Gas from a fault in a transformer bubbles along a nearly level oil pipe to a relay that detects it. Three flanged joints in this line, at the relay and at a shut-off valve beside it, need seals.

- Flanges: DN50 PN16, 165 mm across, with four M16 bolts on a 125 mm circle.
- The valve's body is a 130 mm square with 20 mm corners, its sides level and upright, the bolts near its corners.
- Bores: pipe 53.1 mm, relay 52 mm, valve 50 mm. The seal must not reach into them, or it would trap gas.
- The faces are drawn to 4 mm apart.
- Mineral oil to 95 °C, winters to -20 °C, pressure 0.55 bar.
- It must stay in place while the bolts are put through.
- One pattern for all three joints, 600 a year.

One seal has to suit round flanges and a square valve body. I make it a 130 mm square with 30 mm corners. It ends level with the valve's sides, and its corners reach 79.5 mm from the middle, inside the flange's 82.5 mm.

Four 17 mm holes on the 125 mm circle hang it on the M16 bolts, so it can't slip across the bore during assembly. The rubber beyond each hole is at least 8.5 mm wide and won't tear as it is fitted.

The bore is cut at 72 mm. A bore of 54 mm, a little over the largest pipe bore, is too small: squeezed from 5 to 4 mm, the rubber spreads by about 5 mm at its free edges, so a lip stands some 3 mm into the valve's bore and 4.5 mm into the pipe's, and holds back gas. With 72 mm there are over 9 mm all round between the seal and the pipe's bore. The seal's 11 150 mm² grow by a quarter as it is squeezed, or 2790 mm²; even if half of that goes to the bore, which is much the shorter edge, the rubber there moves in by only 7 mm. A squeezed sample has to show that it stays clear. Between bore and bolt holes there are 18 mm of sealing width.

The material is nitrile rubber for the oil. At 5 mm thick it is squeezed by 20% in the 4 mm gap. It is flat and cut on a steel-rule die, holes and outline in one stroke.

CAD program (OpenSCAD, mm):

```openscad
// Relay gasket.

$fn = 96;

GASKET_T = 5;
FLANGE_50 = [165, 125, 18];

function polar(r, angle) = [r * cos(angle), r * sin(angle)];

// Points on a circle, astride the centre lines.
function bolt_circle(d, count = 4) =
    [for (k = [0 : count - 1]) polar(d / 2, (k + 0.5) * 360 / count)];

// Round holes, as a 2D cutter.
module holes(d, points) {
    for (p = points)
        translate(p) circle(d = d);
}

// A plate with rounded corners on z = 0; drilled: pairs of a diameter and its points.
module plate(length, width, thickness, radius, drilled = []) {
    linear_extrude(thickness)
        difference() {
            offset(r = radius)
                square([length - 2 * radius, width - 2 * radius], center = true);
            for (h = drilled)
                holes(h[0], h[1]);
        }
}

// The bore leaves room for the rubber to spread as it is squeezed.
plate(130, 130, GASKET_T, 30, [[72, [[0, 0]]], [17, bolt_circle(FLANGE_50[1])]]);
```
